Two small servos lie in pockets in an aircraft's tail, one for the rudder and one for the elevator, and each needs a lid that keeps it in and comes off for service. Take the servo's output axis as x and its centre as zero, with y across it. The pocket's rim is 34 × 33 mm, from x −5 to 29 and y −20 to 13, and lies level with the servo's case 5 mm above the axis. Pilot holes for 2.2 mm tapping screws are at (25.8, 1) and (−1, −16). The servo's arm, 2 mm thick and about 6 mm wide, stands up through the lid at x 0 and swings up to 45° along y. The lid sits in the airstream; 300 a year.

The rim and the servo's case are level, so a flat sheet closes the pocket and holds the servo down at once. PC-ABS 1 mm thick is stiff enough over 34 mm and adds little height in the airstream. Routed from sheet with a 2 mm cutter, which suits the slot's 1 mm corners, it needs no mould or die. A laser would char it and give off poisonous fumes, hydrogen cyanide among them.

The outline matches the rim, with 2.5 mm corners. Two 2.4 mm holes, near opposite ends, clear the screws.

The slot for the arm is 3.4 mm wide, which leaves 0.7 mm each side. Its length comes from the largest swing: at 45° the arm crosses the lid's top face 6 mm from centre, and half its slanted width adds 4 mm, so the slot reaches 11 mm each way. Under 10 mm it would stop the elevator before full travel, and a longer slot would only let in dirt.

The model, in FreeCAD:

```python
"""Tail servo cover. z = 0 is the middle of the sheet, 5.5 mm above the servo's output axis."""

import FreeCAD as App
import Part
from FreeCAD import Vector

BAYS = {"wing": (-5.5, 40, -24, 13.5), "tail": (-5, 29, -20, 13)}
BAY_SCREWS = {"wing": ((36.8, -5), (-1.2, -18)), "tail": ((25.8, 1), (-1, -16))}


def holes(d, thickness, *centres):
    return [Part.makeCylinder(d / 2, thickness, Vector(x, y, -thickness / 2)) for x, y in centres]


def panel(x0, x1, y0, y1, r, thickness):
    plate = Part.makeBox(x1 - x0, y1 - y0, thickness, Vector(x0, y0, -thickness / 2))
    corners = [e for e in plate.Edges if e.BoundBox.ZLength > thickness / 2]
    return plate.makeFillet(r, corners)


def bay_outline(size, thickness):
    x0, x1, y0, y1 = BAYS[size]
    return panel(x0, x1, y0, y1, 2.5, thickness)


COVER_T = 1
size = "tail"

cover = bay_outline(size, COVER_T)
cover = cover.cut(panel(-1.7, 1.7, -11, 11, 1, COVER_T))
for hole in holes(2.4, COVER_T, *BAY_SCREWS[size]):
    cover = cover.cut(hole)

result = cover
Part.show(result)
```
